A small gearmotor lies flat on a robot car's 2 mm deck, and this part holds it there. Datum: deck face, midway between two M2 screws at y = ±9.5; x points to the wheel.

- Motor: axis along x, 12 mm wide, 10 mm high (+0/-0.15). The can has rounded sides and runs from x = -10.3 to 4.7.
- The gearbox's rear plate, 12 x 10 mm with near-square corners, lies from x = 4.7 to 5.5. Open gears follow and must not be touched. The next plate starts at x = 7.7; stay short of it.
- The wheel pushes up with 2.4 N at x = 17.6. Motor torque reaches 0.056 N m.
- Endwise movement: at most 0.2 mm either way.
- M2 x 8 screws come from below. Their nuts, 4 mm across flats and 1.6 mm high, must hold without a spanner.
- 6,000 a year, indoors.

The wheel load tips the motor about its inner end, so the clamp must press with 2.4 x 27.9 / 10.3 = 6.5 N. A plain channel can't do that over 0.15 mm of motor tolerance.

The 1 mm roof therefore carries a narrow pad with two small crush ribs. Their crest is 9.70 mm above the deck, 0.15 to 0.30 mm below the motor's top. The ribs flatten and the roof springs by the rest. ABS gives that spring; creep will cost some of it.

A groove 1.1 mm wide takes the corners of the 0.8 mm rear plate, with 0.15 mm of play each way. Its roof also stops the motor from rolling under torque. The body ends at x = 7.5.

Each ear is 3 mm high, with a hexagon pocket where three crush ribs grip the nut. The part is injection moulded and opens toward the feet, so the core forms the whole channel without slides.

CAD program (build123d, mm):

```python
"""Motor clamp. Its origin lies on the deck, midway between its screws. Both feet lie flat on the deck."""

from math import radians, tan
from build123d import *

m2_hole = 2.4
motor_w, motor_h = 12, 10
gearbox_l = 9
shaft_l = 9.3
plate_t = 0.8
clamp_from, clamp_l = 13.5, 12
clamp_wall, clamp_h, clamp_r = 1.2, 11.5, 1.5
clamp_screw_x, clamp_pitch = 18, 19
ear_d, ear_y, ear_h = 8.5, 8.5, 3
roof_t, saddle_r = 1, 3
pad_w, pad_root_w = 1, 6  # the roof swells to a narrow pad, whose two crush ribs bear on the motor
pad_rib_x, pad_rib_l = 2.5, 0.2  # to each side of the screws
clamp_squeeze = 0.3  # the ribs end this much below the top of a full-size motor: they flatten to suit it, and the roof springs
side_play, plate_play = 0.05, 0.15  # to each side of the motor, and round its rear plate
plate_seat_h = 1.2  # the groove for that plate widens below this depth
nut_af, nut_h, nut_play = 4, 1.6, 0.1  # ISO 4032 M2
nut_bite = 0.1  # of three crush ribs, which keep the nut in its pocket
hub_face_x = 41
draft = 0.6
lead_in = 0.3
crush_rib_d = 0.5
motor_face_x = hub_face_x - shaft_l
slope = tan(radians(draft))
BASE = (Align.CENTER, Align.CENTER, Align.MIN)


def mirrored(x, y):
    """A place and its mirror images about both centre lines."""
    return sorted({(i * x, j * y) for i in (-1, 1) for j in (-1, 1)})


def crush_rib(length):
    """A fine rib along z with a ramp at each end. It lies mostly inside its wall, and flattens to suit the mating piece."""
    with BuildPart() as rib:
        with BuildSketch(Plane.XZ):
            Polygon((0, -length / 2 - crush_rib_d), (crush_rib_d / 2, -length / 2), (crush_rib_d / 2, length / 2), (0, length / 2 + crush_rib_d), align=None)
        revolve(axis=Axis.Z)
    return rib.part


def clamp_channel():
    """The room for the N20's 12 x 10 body, run out past both ends. It clears the gears whichever flat the motor lies on."""
    half, flare = motor_w / 2 + side_play, motor_h * slope
    pad, under = motor_h - clamp_squeeze + crush_rib_d / 2, clamp_h - roof_t
    flank = [(half + flare + lead_in, 0), (half + flare, lead_in), (half, under)]
    slot, top = plate_t / 2 + plate_play, motor_h + plate_play
    groove = [(slot + lead_in + flare, 0), (slot + lead_in, top - plate_seat_h - 2 * lead_in), (slot, top - plate_seat_h), (slot, top)]
    with BuildPart() as channel:
        with BuildSketch(Plane.YZ) as section:
            Polygon(*flank, *((-y, z) for y, z in reversed(flank)), align=None)
            fillet(section.vertices().group_by(Axis.Y)[-1], saddle_r)
            Polygon((-pad_w / 2, pad), (pad_w / 2, pad), (pad_root_w / 2, under), (-pad_root_w / 2, under), align=None, mode=Mode.SUBTRACT)
        extrude(amount=3 * clamp_l, both=True)
        with Locations(*((x, y, pad) for x, y in mirrored(pad_rib_x, 0))):
            add(crush_rib(pad_rib_l), rotation=(0, -90, 0), mode=Mode.SUBTRACT)
        # a groove across both saddles takes the corners of the gearbox's rear plate, and holds the motor endwise
        with BuildSketch(Plane.XZ.offset(pad_root_w / 2), Plane.XZ.offset(-half)):
            with Locations((motor_face_x - gearbox_l + plate_t / 2 - clamp_screw_x, 0)):
                Polygon(*groove, *((-x, z) for x, z in reversed(groove)), align=None)
        extrude(amount=half - pad_root_w / 2)
    return channel.part


pocket = (nut_af + nut_play) / 2
with BuildPart() as clamp:
    with BuildSketch():
        with Locations(*mirrored(0, ear_y)):
            Circle(ear_d / 2)
    extrude(amount=ear_h, taper=draft)
    # the nuts are pressed into pockets in the ears, where they neither turn nor fall out
    with BuildSketch(Plane.XY.offset(ear_h)):
        with Locations(*mirrored(0, clamp_pitch / 2)):
            RegularPolygon(pocket, 6, major_radius=False)
    extrude(amount=-nut_h, mode=Mode.SUBTRACT)
    chamfer(clamp.edges().filter_by(GeomType.LINE).group_by(Axis.Z)[-1], lead_in)
    for way in (-1, 1):
        with Locations((0, way * clamp_pitch / 2, ear_h - nut_h)):
            with PolarLocations((nut_af + crush_rib_d) / 2 - nut_bite, 3, -90 * way):
                add(crush_rib(nut_h))
    with Locations(*mirrored(0, clamp_pitch / 2)):
        Cylinder(m2_hole / 2, ear_h, align=BASE, mode=Mode.SUBTRACT)
    with BuildSketch():
        with Locations((clamp_from + clamp_l / 2 - clamp_screw_x, 0)):
            Rectangle(clamp_l, motor_w + 2 * clamp_wall)
    extrude(amount=clamp_h, taper=draft)
    fillet(clamp.edges().filter_by(Axis.X).group_by(Axis.Z)[-1], clamp_r)
    add(clamp_channel(), mode=Mode.SUBTRACT)

result = clamp.part
```
